Seven cables and hoses climb through the middle of a robot's swivel joint inside a fixed steel tube. They are gripped well below and just above it, and twist by 180° each way as the robot turns. We need a lining so that they never rub on steel.

Measure from the underside of the tube's flange, upwards. The tube is 42 mm in the bore and ends at 158. The plate that grips the cables turns with the robot, and its underside is at 160. The bundle fills a 33 mm circle.

The flange is 80 mm across. Four M5 screws hold it from below on a 68 mm circle, with heads 8.5 mm wide; between them, on the same circle, are four M3 threads for your part. The place is dry, with a little grease about. Quantity: 300 a year.

Acetal slides well against cable jackets and turns cleanly from tube, so the lining is a single turned bush with a flange.

Its 36 mm bore leaves the 33 mm bundle room to shift as it twists. The outside is 41.7 mm, an easy slide into the 42 mm tube, and the wall is 2.85 mm. It runs up to 159, so it stands 1 mm past the tube's steel rim and still clears the turning plate by 1 mm. The edges are chamfered 0.8 mm, because the cables bend over the lower mouth.

The flange is 80 mm across and 3 mm thick. Four 3.4 mm holes take the M3 screws. Four holes of 9.5 mm let the heads of the tube's own screws through, so the bush sits flat and can be changed without loosening the tube.

The model, in CadQuery:

```python
"""Tube bush. Z points up; the underside of the tube's flange, the zero of the brief's heights, lies at z = 122."""

import cadquery as cq

CLEAR = {3: 3.4, 4: 4.5, 5: 5.5, 6: 6.6, 8: 9, 10: 11, 16: 18}  # ISO 273 medium

BASE_DECK = 128  # underside of the wall that the tube's flange, 6 thick, is screwed up against
DOME_TOP = 272
ENTRY_FACE = DOME_TOP + 10
TUBE_BORE = 42
BUSH_SEAT, BUSH_FLANGE = BASE_DECK - 6, 3
EDGE = 0.8

# lines the whole tube; the cables slide in it
bush = (
    cq.Workplane("XY", origin=(0, 0, BUSH_SEAT - BUSH_FLANGE))
    .circle(80 / 2)
    .extrude(BUSH_FLANGE)
    .faces(">Z")
    .edges()
    .chamfer(EDGE)
    .faces(">Z")
    .workplane()
    .circle((TUBE_BORE - 0.3) / 2)
    .extrude(ENTRY_FACE - 1 - BUSH_SEAT)
    .faces(">Z")
    .workplane()
    .hole(36)
    .faces("<Z or >Z")
    .edges()
    .chamfer(EDGE)
)

result = (
    bush.faces("<Z")
    .workplane(origin=(0, 0, BUSH_SEAT - BUSH_FLANGE))
    # screws
    .polarArray(68 / 2, 0, 360, 4)
    .hole(CLEAR[3])
    # heads of the tube's screws
    .faces("<Z")
    .workplane(origin=(0, 0, BUSH_SEAT - BUSH_FLANGE))
    .polarArray(68 / 2, 45, 360, 4)
    .hole(9.5)
)
```
